- Carries gas from the upper heads of an oil-free vacuum pump to the lower ones, outside the housing.
- Two elbows face each other on a vertical line, their axes 127 mm apart. All distances below start at an elbow's axis.
- Each elbow's threaded part ends at 15 mm. A nipple 7 mm across follows, which from 18 to 21.5 mm narrows to 5.8 mm. Its bore is 4 mm, and the tube must not throttle the flow further.
- A nut at each end has a bore of 8.2 mm, whose inner edge stands at 19 mm and presses the tube onto the nipple's cone. The joint must be gas-tight without glue or a loose seal.
- Room: the pump's front is 10 mm from the tube's axis.
- Gas: dry air or nitrogen. The tube holds vacuum against 1 bar outside.
- 3,000 a year, at 10 to 40 °C ambient.

Stock PTFE tube, 8 mm outside and 6 mm inside, needs no mould: it is sawn square, and only its ends are formed. The 6 mm bore has 28 mm² against the nipple's 12.6, so it doesn't throttle the gas. The 1 mm wall carries the outside pressure with 0.1 × 4 / 1 = 0.4 MPa.

The finished tube is 96.4 mm long. That leaves 0.3 mm between each end and the elbow's threaded part, so the tube never jams between the elbows.

Each end is widened on a warm mandrel to a bore of 6.92 mm, slightly tight on the 7 mm nipple. It stays straight for 2.7 mm and then tapers back to 6 mm along the nipple's cone. The nut's edge presses a groove into this taper, and the tube's own wall becomes the seal.

The widened end is 8.7 mm outside and can't pass a nut's 8.2 mm bore. Both nuts must therefore be on the tube before the second end is formed.

The model, in build123d:

```python
"""Transfer tube. Its ends are flared on a warm mandrel once both nuts are on; each nut's edge then presses a groove into the flare.
z = 0 is one end of the tube, 15.3 mm from that elbow's axis."""

from math import sqrt
from build123d import *

PRESS = 0.04
CASE_Z = 53
PORT_Z = 10.5
SPIGOT_L = 15
NIPPLE_D, NIPPLE_TIP, NIPPLE_CONE, NIPPLE_L = 7, 5.8, 3.5, 6.5
TUBE_D = 8
TUBE_BORE = 6
NUT_FROM = 10
NUT_L = 10.5
NUT_BORE = 8.2
NUT_LIP = 1.5
TUBE_FROM = SPIGOT_L + 0.3
TUBE_L = 2 * (CASE_Z + PORT_Z - TUBE_FROM)


def outline(points, mode=Mode.ADD):
    """A polygon in the open sketch; a third number rounds that corner."""
    with BuildSketch() as s:
        with BuildLine():
            Polyline([p[:2] for p in points], close=True)
        make_face()
        for p in points:
            if len(p) > 2 and p[2]:
                fillet(s.vertices().sort_by_distance((*p[:2], 0))[0], p[2])
    face = s.face()
    add(face if face.normal_at().Z > 0 else -face, mode=mode)


def turned(points, mode=Mode.ADD):
    """An (r, z) outline, revolved about z in the open part."""
    with BuildSketch(Plane.XZ) as s:
        outline(points)
    revolve(s.sketch, Axis.Z, mode=mode)


def revolved(points):
    with BuildPart() as p:
        turned(points)
    return p.part


bore = NIPPLE_D - 2 * PRESS
outside, straight = sqrt(bore ** 2 + TUBE_D ** 2 - TUBE_BORE ** 2), SPIGOT_L + NIPPLE_L - NIPPLE_CONE - TUBE_FROM
flare, pinch = straight + NIPPLE_CONE * (bore - TUBE_BORE) / (NIPPLE_D - NIPPLE_TIP), NUT_FROM + NUT_L - NUT_LIP - TUBE_FROM
end = [(TUBE_BORE, flare), (bore, straight), (bore, 0), (outside, 0), (outside, straight), (NUT_BORE + 2 * PRESS, pinch), (TUBE_D, flare)]

result = revolved([*[(d / 2, z) for d, z in end], *[(d / 2, TUBE_L - z) for d, z in end[::-1]]])
```
